When current fails, a throttle shaft must be turned back toward closed by a spring round its hub. It should give at least 0.18 Nm with the valve closed, to drag gears and motor along, and no more than 0.4 Nm wide open, 82 degrees further. The hub's ribs form a 19 mm circle; the housing's pocket is 24.6 mm wide at its narrow end, and 13 mm of height is free. Seen from above at rest, which is 7 degrees from closed, the hub's slot runs parallel to the 60 degree radius, 3 mm clockwise of it, at the bottom. The housing's slot runs parallel to the 90 degree radius, 3 mm anticlockwise of it, at the top. Both reach 17.5 mm from the axis. Opening turns the hub clockwise. Expect -40 to 140 °C, constant small movements, and 200,000 pieces a year.

The torque may only double over 82 degrees, so the spring must be soft and well wound up beforehand. I choose 1.5 mm stainless 301 wire on a 22 mm mean diameter, with 7.1 coils at rest. Its rate is E d⁴/(64 D n), about 1.7 Nmm per degree. Wound up by 125 degrees at rest, it gives 0.20 Nm closed and 0.34 Nm wide open, where the wire bears about 1,070 MPa in bending.

The coils are right-handed, so opening winds them tighter. Their bore then shrinks from 20.5 to 19.9 mm and still clears the 19 mm ribs. A pitch of 1.6 mm leaves 0.1 mm between coils against rubbing, and the stack is 12.8 mm tall.

Each end leaves the coil through a 3 mm bend into a 3 mm radial leg, which hooks into its slot. A wire former makes coils and legs in one run, followed by stress relief. The model shows the spring wound up at rest, and made to that shape it would give no torque there. The former must be set to the free shape: 125 degrees less wrap, so 6.74 coils on a 23.1 mm mean diameter, at a pitch of 1.68 mm to keep the height and the gaps once wound up, with the top leg 265 degrees anticlockwise of the bottom one instead of 30.

The part in CadQuery (millimetres):

```python
"""Return spring, drawn wound up as at rest, not as made. Right-hand coils with a radial leg at each end; opening the plate winds it tighter.
The brief's 60 degree radius lies along x here, and z = 0 is the wire's centre where the bottom coil starts."""

from math import cos, radians, sin
import cadquery as cq


def polar(radius, angle):
    return cq.Vector(radius * cos(radians(angle)), radius * sin(radians(angle)), 0)


SPRING_WIRE = 1.5
SPRING_R = 11
SPRING_PITCH = 1.6
SPRING_WRAP = 2550
SPRING_BEND = 3
SPRING_LEG = 3


coil = cq.Wire.makeHelix(SPRING_PITCH, SPRING_PITCH * SPRING_WRAP / 360, SPRING_R)
spring = (
    cq.Workplane(cq.Plane(origin=coil.positionAt(0), normal=coil.tangentAt(0)))
    .circle(SPRING_WIRE / 2)
    .sweep(coil, isFrenet=True)
)

for end, way, angle in ((0, -1, 0), (1, 1, SPRING_WRAP)):
    start = coil.positionAt(end)
    along, out = coil.tangentAt(end) * way, polar(1, angle)
    corner = start + (along + out) * SPRING_BEND
    bend = (
        cq.Workplane(cq.Plane(origin=start, normal=along))
        .circle(SPRING_WIRE / 2)
        .sweep(cq.Edge.makeTangentArc(start, along, corner), isFrenet=True)
    )
    leg = (
        cq.Workplane(cq.Plane(origin=corner, normal=out))
        .circle(SPRING_WIRE / 2)
        .extrude(SPRING_LEG)
    )
    spring = spring.union(bend).union(leg)

result = spring
```
